Grease at up to 352 bar has to get from a pump's outlet elbow to a manifold lower down on the same bracket. Please design the line between them. Both ends are compression fittings for 10 mm tube.

Take the centre of the upper elbow as the datum.
- Upper fitting: opens straight down. The tube bottoms 26 mm below the centre, and the nut ends at 38 mm.
- Lower fitting: its centre is 102 mm lower, 85 mm nearer the machine and 15 mm nearer the pump. It opens along a line with the parts 0.71 away from the machine, 0.64 down and 0.30 away from the pump. The tube bottoms 18 mm from that centre, and the nut ends at 30 mm.

Each nut is about 20 mm high and must slide back on the tube for fitting. The line lives outdoors on an excavator or trailer, in mud and under pressure washers. We need 2,000 a year.

Both fittings open downward, so the line has to drop from the upper one, turn under the lower one and come back up into it. Two bends do that: 17° below the upper nut and 117° at the bottom. Both have a radius of 20 mm, twice the tube's diameter, so one bending tool serves. The centreline is about 175 mm long.

The ends stay straight for 35 mm at the top and 33 mm at the bottom. With 12 mm of each inside its fitting and nut, more than 20 mm is left for the nut to slide back.

The fittings set the outside at 10 mm. I choose a wall of 1.5 mm. At 352 bar the stress at the bore is 35.2 x (5² + 3.5²) / (5² - 3.5²) = 103 MPa, about half of what annealed 304 stands before it yields.

Stainless steel needs no coating, which the compression rings would cut through anyway.

The model, in build123d:

```python
"""Feed tube, in the bracket's frame: x toward the pump, y away from the machine, z up.
The datum, the upper elbow's centre, is at (-205.15, 131, 145)."""

from build123d import *

X, Y, Z = Vector(1, 0, 0), Vector(0, 1, 0), Vector(0, 0, 1)
CUT = Mode.SUBTRACT
ENGAGE4 = 10
WING_Y = -20
AXIS_Y = 134
PORT_Z = 145
PORT_OFFSET = 3
HOLDER_U = 71
HOLDER_HEX = 24.5
HOLDER_HEX_L = 7.5
MANIFOLD_AT, MANIFOLD = (-203, WING_Y, 17), (54, 48, 70)
MANIFOLD_IN = 26
FEED_X = 13
MALE = 28
FEMALE = 21
NUT = 38
GRIP = 12
STEP = MALE + FEMALE - ENGAGE4
FEED_TUBE = (10, 1.5, 20)
FEED_DROOP = 65


def facing(origin, way, across=None):
    return Plane(origin=origin, x_dir=across, z_dir=way)


PIPE_RELIEF = (ENGAGE4, 3.15, 11.5)
PIPE_L = PIPE_RELIEF[0] + PIPE_RELIEF[1]
HOLDER_L = HOLDER_HEX + HOLDER_HEX_L + PIPE_L
CROSS_AT = Vector(-(HOLDER_U + HOLDER_L + FEMALE - ENGAGE4), AXIS_Y - PORT_OFFSET, PORT_Z)
ELBOW_AT = CROSS_AT - X * 2 * STEP
STAND_OFF = MALE - ENGAGE4
FEED_AT = Vector(MANIFOLD_AT) + (FEED_X, MANIFOLD[1] + STAND_OFF, MANIFOLD_IN)
SMALL_NUT = 30
FEED_WAY = (Y - X).normalized().rotate(Axis.Y, -FEED_DROOP)
FEED_PATH = [ELBOW_AT - Z * (NUT - GRIP), ELBOW_AT - Z * (NUT + 26), FEED_AT + FEED_WAY * (SMALL_NUT + 54), FEED_AT + FEED_WAY * (SMALL_NUT - GRIP)]


def make_tube(path, d, wall, radius):
    with BuildPart() as tube:
        with BuildLine():
            FilletPolyline(*path, radius=radius)
        with BuildSketch(facing(path[0], path[1] - path[0])):
            Circle(d / 2)
            Circle(d / 2 - wall, mode=CUT)
        sweep()
    return tube.part


result = make_tube(FEED_PATH, *FEED_TUBE)
```
